- Keeps two arc magnets from moving round inside a motor housing.
- Datum: shaft axis, and the housing's rear rim for heights.
- Magnets: against a 33.6 mm bore, inner radius 11.9 mm, from 18 to 45 mm high. Each spans 130°, leaving a 50° gap on either side. At one gap fixed stops hold their edges; this part works in the other.
- Load: a stalled motor turns both magnets with 0.29 N·m in all, in either direction. That is about 9 N on a magnet's edge near the wall.
- The rotor, 23 mm across, spins inside. A mounting screw may reach down to 45 mm in the middle of the gap.
- The magnets are brittle. The part goes in from the rear, after them.
- Needed: 200,000 a year.

Brittle magnets want a steady, moderate push. A U of 1.8 mm spring steel wire gives it, and a wire former makes it without waste.

The legs are 18 mm long and sit 11.8 mm apart between centres. Each lies in the corner between the bore and a magnet's edge, touching both. Before fitting they stand further open: each leans out by about 4°, which puts the tips 14.2 mm apart between centres, and 20 N at the tip closes each by 1.2 mm. The program draws this open shape, and the wire former is set to it. A spring bent to the fitted shape would not push at all. Squeezed into the gap, each should push with about 20 N, twice what a stall asks, and so drive both magnets against the far stops.

The end is a plain arc of 5.9 mm radius, just short of a half circle, a gentle bend for this wire. At 20 N the bend sees 20 × 23.9 mm over 0.57 mm³, about 830 MPa, which spring wire bears.

The legs end 43 mm up, 2 mm short of the screw's reach. At its closest the wire passes 13.9 mm from the axis, 2.4 mm clear of the rotor.

CAD program (CadQuery, mm):

```python
"""Magnet spring, drawn free, as the wire former bends it.

Z runs along the shaft, away from the housing's rear rim. The origin lies midway between the legs,
where they meet the bend: 25 mm above the rim and 14.8 mm from the shaft axis.
"""

from math import asin, degrees, radians, sin
import cadquery as cq

CAN_D = 35.6
WALL = 1
BORE_R = CAN_D / 2 - WALL
MAGNET_ARC = 130
SPRING_D = 1.8
SPRING_LEG = 18
SPRING_OPEN = 1.2  # each tip closes by this when fitted, and pushes with about 20 N
EDGE_AT = 90 - MAGNET_ARC / 2
SPRING_AT = EDGE_AT - degrees(asin(SPRING_D / 2 / (BORE_R - SPRING_D / 2)))
SPRING_R = (BORE_R - SPRING_D / 2) * sin(radians(SPRING_AT))
SPRING_TIP = SPRING_R + SPRING_OPEN

path = (
    cq.Workplane("YZ")
    .moveTo(SPRING_TIP, SPRING_LEG)
    .lineTo(SPRING_R, 0)
    .tangentArcPoint((-SPRING_R, 0), relative=False)
    .lineTo(-SPRING_TIP, SPRING_LEG)
    .wire()
)
spring = (
    cq.Workplane(cq.Plane((0, SPRING_TIP, SPRING_LEG), (1, 0, 0), (0, SPRING_OPEN, SPRING_LEG)))  # square to the leg
    .circle(SPRING_D / 2)
    .sweep(path)
)

result = spring
```
